Two of these rings guide the copper fingers of a 1250 A plug-in contact; 60,000 are needed a year. Sizes are from the contact's axis.

- Fifteen pairs of fingers, 24° apart, each pair 6.1 mm wide, must slide radially outward and stay upright.
- At rest the fingers stop on the ring 30.5 mm from the axis. Springs press each pair onto it with up to 52 N.
- A notch in the fingers, 3.1 mm wide, straddles the ring and needs 0.8 mm of play on each side.
- The fingers' backs lie at 40.4 mm. Springs are slid over them, and the ring mustn't stretch these further.
- A 49 mm pin passes through, up to 1.5 mm off centre.
- Three posts with 3 mm ends join the rings, at 33.5 mm, 120° apart and midway between pairs.
- The ring surrounds one phase at 50 Hz and mustn't heat up in its field.

The notch fixes the thickness: 3.1 - 2 × 0.8 = 1.5 mm. A flat plate with this many openings, at 60,000 a year, is a pressing. 304 stainless is non-magnetic, so the closed ring doesn't heat like one of plain steel.

The slots open outward, so that pairs can be put in from the side and lift freely. They are 6.5 mm wide, which leaves 0.2 mm on each side of a pair. Their roots at 30.5 mm are the stop.

The 53 mm bore clears the pin by 2 mm when centred and leaves a closed band 4 mm wide. Fifteen pairs at 52 N squeeze it with 15 × 52 / 2π = 124 N, only 21 MPa.

The rim is 80.8 mm across, flush with the fingers' backs. The 3.1 mm post holes sit in the teeth with 2.2 mm of metal to each slot, enough to pierce cleanly. The slots' outer corners are rounded to 1 mm.

The model, in CadQuery:

```python
"""Support ring. Star plate with a slot for each pair of fingers; front and rear are alike."""

import cadquery as cq

PAIRS = 15
STATION = 360 / PAIRS
FIRST_PAIR = 90
OUTSIDE_D = 88
COIL_D = 7.2
GARTER_R = (OUTSIDE_D - COIL_D) / 2
FINGER_T = 3
PAIR_GAP = 0.1  # between the two fingers of a pair
BACK_R = GARTER_R
CORNER_R = 1
RING_T = 1.5
RING_D = 2 * BACK_R  # flush with the fingers' backs, so that no spring is stretched over it
RING_BORE = 53
ROOT_R = 30.5  # slot roots, on which the fingers rest
SLOT_PLAY = 0.2  # at each side of a pair
SLOT_W = 2 * (FINGER_T + SLOT_PLAY) + PAIR_GAP
POSTS = 3
POST_CIRCLE_D = 67
TENON_D = 3
POST_HOLE_D = TENON_D + 0.1

slot = (
    cq.Workplane("XY")
    .box(RING_D - 2 * ROOT_R, SLOT_W, 3 * RING_T)
    .edges("|Z")
    .fillet(SLOT_PLAY)
    .val()
)
slots = (
    cq.Workplane("XY")
    .polarArray(RING_D / 2, FIRST_PAIR, 360, PAIRS)
    .eachpoint(lambda loc: slot.moved(loc))
)

ring = (
    cq.Workplane("XY")
    .circle(RING_D / 2)
    .extrude(RING_T)
    .rotate((0, 0, 0), (0, 0, 1), FIRST_PAIR)  # the disc's seam falls in the first slot
    .cut(slots)
)
ring = (
    ring.edges("|Z")
    .filter(lambda e: e.Center().Length > BACK_R - CORNER_R)
    .fillet(CORNER_R)
)
ring = (
    ring.faces(">Z")
    .workplane(origin=(0, 0, 0))
    .hole(RING_BORE)
    .faces(">Z")
    .workplane(origin=(0, 0, 0))
    .polarArray(POST_CIRCLE_D / 2, FIRST_PAIR - STATION / 2, 360, POSTS)
    .hole(POST_HOLE_D)
)

result = ring
```
